Background: between a robot's shoulder and elbow runs one straight member, with the wiring inside. It ends in two collars that are already designed.

Requirements, measured from one end face:
- The collars' floors are 283 mm apart. Each collar has a bore of 89 H8, 34 mm deep, narrowed to 88.6 mm over the last 3 mm, and an 83 mm hole beyond it.
- Each collar has 3 mm pin holes 5 mm from its floor, at 0° and 175°; the far collar's pattern is mirrored.
- Structural epoxy will fill a gap of about 0.2 mm.
- Peak bending moment is 190 N m.
- Under a 5 kg load 1,046 mm from the shoulder axis, which lies 71 mm before the first end, bending of this part may lower the load by 0.25 mm at most.
- A wiring loom needs a clear way of 60 mm.
- The forearm swings past, so nothing may stand more than 52 mm from the axis.
- 500 a year, painted arm, factory air.

Sag decides this part, not strength. A 90 × 3.5 mm tube has a second moment of 891,000 mm⁴. With 49 N at the load and a modulus of 69 GPa, its bending lowers the load by 49 × (975³ − 692³) / (3 × 69,000 × 891,000) = 0.16 mm, within the 0.25 allowed.

That section is an ordinary 6061-T6 extrusion, so only the ends are turned. Each is reduced to 88.56 mm over its lap, with a 3 mm land of 88.96 mm next to the shoulder. The land centres in the collar's mouth and the tip in its narrowed floor, which leaves 0.2 mm for epoxy between them. The laps are 34.3 mm long, 0.3 more than the collar's depth, so the tube seats on the floor and not on its shoulder.

Turning leaves 2.8 mm of wall, where 190 N m gives 12 MPa. The pin holes are reamed through the wall, with 3.5 mm of metal left to the end face. Holes made apart never quite line up, so collar and tube are reamed through once more together, in the bonding fixture, before the pins are pressed in.

The model, in FreeCAD:

```python
"""Upper arm tube."""

import FreeCAD as App
import Part
from FreeCAD import Vector

UPPER_ARM = 425
LEAD = 0.5  # lead-in chamfer
SLIP = 0.02  # a spigot's radius under its bore's
BOND, LAND = 0.2, 3  # the tubes' laps: a step that holds the epoxy, between two lands that centre them
DOWEL_D = 3
PORT = 70  # to the side port's face
UPPER_TUBE_R, UPPER_TUBE_WALL, UPPER_TUBE_SEAT_R = 45, 3.5, 44.5
COLLAR_LENGTH = 35
COLLAR_FLOOR = 1
COLLAR_PIN_Z = 6  # the pin's hole lies a little further from the seam, to leave a wall in the tube
COLLAR_PIN_ANGLES = (0, 175)
UPPER_TUBE_LENGTH, UPPER_LAP = UPPER_ARM - 2 * (PORT + COLLAR_FLOOR), COLLAR_LENGTH - COLLAR_FLOOR + 0.3


def pin_holes(r, z, angles, wall, at):
    """Seats of a lap's cross pins."""
    depth = wall + 0.5
    pin = Part.makeCylinder((DOWEL_D - 0.02) / 2, depth, Vector(r - depth, 0, z), Vector(1, 0, 0))
    return [pin.rotated(Vector(0, 0, 0), Vector(0, 0, 1), angle).transformed(at.toMatrix()) for angle in angles]


def tube_ends(length):
    """Both ends of a tube, each with its z pointing along it."""
    return App.Placement(), App.Placement(Vector(0, 0, length), App.Rotation(Vector(1, 0, 0), 180))


def lap_spigot(r, root, tip):
    """The inner part of a lap, from its land to its tip."""
    way = 1 if tip > root else -1
    step = root + way * LAND
    inner = r - SLIP - BOND
    return [(r - SLIP, root), (r - SLIP, step), (inner, step), (inner, tip - way * LEAD), (inner - LEAD, tip)]


def upper_tube_profile():
    bore_r, lap, length = UPPER_TUBE_R - UPPER_TUBE_WALL, UPPER_LAP, UPPER_TUBE_LENGTH
    return [(bore_r, 0), *lap_spigot(UPPER_TUBE_SEAT_R, lap, 0)[::-1], (UPPER_TUBE_R, lap + 1), (UPPER_TUBE_R, length - lap - 1),
            *lap_spigot(UPPER_TUBE_SEAT_R, length - lap, length), (bore_r, length)]


points = [Vector(r, 0, z) for r, z in upper_tube_profile()]
section = Part.Face(Part.makePolygon(points + points[:1]))
tube = section.revolve(Vector(0, 0, 0), Vector(0, 0, 1), 360)

holes = [hole for end in tube_ends(UPPER_TUBE_LENGTH)
         for hole in pin_holes(UPPER_TUBE_R, COLLAR_PIN_Z - COLLAR_FLOOR, COLLAR_PIN_ANGLES, UPPER_TUBE_WALL, end)]

result = tube.cut(holes)
Part.show(result)
```
